Between the yoke of a hanging stage light and its 28 mm spigot we need a piece that carries the spigot clear of the hand grip and gives the clamp's socket something to stop against.

Measure from the yoke's outer face. The yoke is a 35 mm wide aluminium bar with a groove along its middle, 17 mm wide at its floor, 19 mm at the outer face and 2.5 mm deep, which leaves a ridge on each side. A plastic grip covers the bar up to 12 mm, with a round opening of 30.6 mm. An M10 bolt comes through a 10.5 mm hole in the bar and stands 47.5 mm above the ridges; at least 15 mm of it must enter the spigot.

The joint carries 10 kg and a rocking moment of about 50 Nm, and must not work loose. Indoor use, 3,000 a year.

The rocking moment decides how this part sits. It should bear as far out as the grip's opening allows, which means on the ridges and not in the groove. So a 30 mm neck passes the 30.6 mm opening and stands on both ridges. A 16 mm boss below it drops 2 mm into the groove and shows the collar its place, but it is the bolt that centres it: with 0.25 mm a side in the bar and 0.25 mm in the collar, it lets the collar shift by 0.5 mm at most, and the boss has 0.7 mm a side. The groove is 2.5 mm deep, so the boss stays 0.5 mm off its floor and can't lift the neck from its seat.

Above the grip the neck widens at 12.2 mm, just clear of the plastic, to a collar 50 mm across and 18 mm high, for the socket to meet. The top is at 30.2 mm, which leaves 17.3 mm of bolt for the spigot.

Every face is round about one axis, so it is turned, in 6061-T6. The bore is 10.5 mm, and the neck's foot and the collar's rim are chamfered.

The part in CadQuery (millimetres):

```python
"""Collar."""

import cadquery as cq

yoke_t = 10
groove_w, groove_depth = 17, 2.5
grip_h = 17
collar_d = 50
collar_h = 18
neck = grip_h - yoke_t / 2 + 0.2
collar_boss = groove_depth - 0.5  # clear of the groove's floor
collar_profile = [
    (5.25, -collar_boss),
    (groove_w / 2 - 0.5, -collar_boss),
    (groove_w / 2 - 0.5, 0),
    (14.5, 0),
    (15, 0.5),
    (15, neck),
    (collar_d / 2 - 0.5, neck),
    (collar_d / 2, neck + 0.5),
    (collar_d / 2, neck + collar_h - 0.5),
    (collar_d / 2 - 0.5, neck + collar_h),
    (5.25, neck + collar_h),
]

result = (
    cq.Workplane("XZ")
    .polyline(collar_profile)
    .close()
    .revolve(360, (0, 0, 0), (0, 1, 0))
)
```
